- Closes one side of a drone camera's yoke, carries the axle that the camera drum tilts on, and ends the drum's travel.
- Distances run outward along the tilt axis from where it meets the pan axis.
- Yoke: a 32.5 mm recess with its seat at 22.5 and a 21.6 mm bore inside it. Pilot holes for 2.2 mm tapping screws lie 13.3 fore and aft of the axis.
- Axle: collar of 9.4 mm from 17 to 19.5, with a 6.8 mm bore that carries two leads. They turn upward into a 7 mm wide channel in the yoke.
- Drum: side face at 17, with a groove 2.6 wide and 2 deep at radius 9. A stop standing straight below the axis, 4 mm long, limits the tilt.
- The tilt motor gives 0.016 N m at most.
- Outside, it continues the yoke's 28 mm radius: a ball below the tilt axis, an upright cylinder above it.
- Glossy black; 200 a year.

Half ball and half cylinder outside, stepped inside and lightly loaded: this suits printing in nylon powder, with paint for the gloss. A mould wouldn't pay at 200 a year.

A 21.1 mm spigot enters the yoke's bore with 0.25 mm of play all round. It ends 1 mm short of the drum. The axle's collar is glued into a 9.7 mm hole, which leaves room for aligning it.

The stop is part of the cap: a lug 2 mm wide and 4 long that reaches 1.5 mm into the drum's groove. Even at full motor torque it feels only 0.016 / 0.009 = 1.8 N.

Behind the axle, a 6.8 mm way turns upward to meet the yoke's channel, so the leads stay hidden. Two tapping screws hold the cap, with their heads on flat seats at 24. Seats merely cut into the curved face wouldn't be whole: the face falls below 24 from 14.4 mm off the axis, but the 4.2 mm heads reach 15.4, so about a quarter of each head's bearing face would hang over. So each screw has a round pad of 4.6 mm that fills its seat out to 24. The pad's outer edge stands up to 0.75 mm out of the curve, less than the screw's head does.

The model, in CadQuery:

```python
"""Idler cap."""

import math
import cadquery as cq

GLUE = 0.1
YOKE_R, YOKE_TOP, YOKE_SLOT, YOKE_ROOM_R = 28, 31, 17.5, 10.8
DRUM_X = 17
CAP_X, CAP_R, CAP_SCREW_Y, CAP_SEAT = 22.5, 16, 13.3, 24
AXLE_BORE = 6.8
AXLE_COLLAR_D = 9.4
AXLE_COLLAR_L = 2.5
TILT_STOP_R = 9
LUG_W = 2
LUG_L = 4
LUG_IN = 1.5
SLIDE = 0.25

FAR = 200
CAP_SCREWS = [(-CAP_SCREW_Y, 0), (CAP_SCREW_Y, 0)]


def across(x):
    """The workplane square to the axle at x."""
    return cq.Workplane("YZ", origin=(x, 0, 0))


def yoke_body():
    arc_mid = YOKE_R * math.sqrt(0.5)
    return (
        cq.Workplane("YZ")
        .moveTo(0, -YOKE_R)
        .threePointArc((arc_mid, -arc_mid), (YOKE_R, 0))
        .lineTo(YOKE_R, YOKE_TOP)
        .lineTo(0, YOKE_TOP)
        .close()
        .revolve(360, (0, 0, 0), (0, 1, 0))
    )


def yoke_cap():
    pads = across(-CAP_SEAT).pushPoints(CAP_SCREWS).circle(4.6 / 2).extrude(CAP_SEAT - CAP_X)
    return (
        yoke_body()
        .intersect(across(-FAR).circle(CAP_R).extrude(FAR - CAP_X))
        .union(pads)  # pads that fill the seats where the curved face falls below them
        .cut(across(-FAR / 2).pushPoints(CAP_SCREWS).circle(2.4 / 2).extrude(FAR))
        .cut(across(-FAR).pushPoints(CAP_SCREWS).circle(4.6 / 2).extrude(FAR - CAP_SEAT))
    )


def stop_lug():
    """Part of a ring around the axle, centred below it."""
    half = LUG_L / 2 / TILT_STOP_R
    r_in, r_out = TILT_STOP_R - LUG_W / 2, TILT_STOP_R + LUG_W / 2
    s, c = math.sin(half), math.cos(half)
    return (
        across(-CAP_X)
        .moveTo(-r_in * s, -r_in * c)
        .lineTo(-r_out * s, -r_out * c)
        .threePointArc((0, -r_out), (r_out * s, -r_out * c))
        .lineTo(r_in * s, -r_in * c)
        .threePointArc((0, -r_in), (-r_in * s, -r_in * c))
        .close()
        .extrude(CAP_X + LUG_IN - DRUM_X)
    )


boss = across(-CAP_X).circle(YOKE_ROOM_R - SLIDE).extrude(CAP_X - YOKE_SLOT - 0.5)
collar_room = (
    across(-DRUM_X - AXLE_COLLAR_L)
    .circle((AXLE_COLLAR_D + 3 * GLUE) / 2)
    .extrude(DRUM_X + AXLE_COLLAR_L)
)
bore = across(-CAP_SEAT).circle(AXLE_BORE / 2).extrude(CAP_SEAT)
axle_slot = cq.Workplane("XY", origin=(-CAP_SEAT, 0, 0)).box(
    CAP_SEAT - DRUM_X - AXLE_COLLAR_L - 1,
    AXLE_BORE,
    CAP_R - 1.5,
    centered=(False, True, False),
)

result = (
    yoke_cap()
    .union(boss)
    .union(stop_lug())
    .cut(collar_room)
    .cut(bore)
    .cut(axle_slot)
)
```
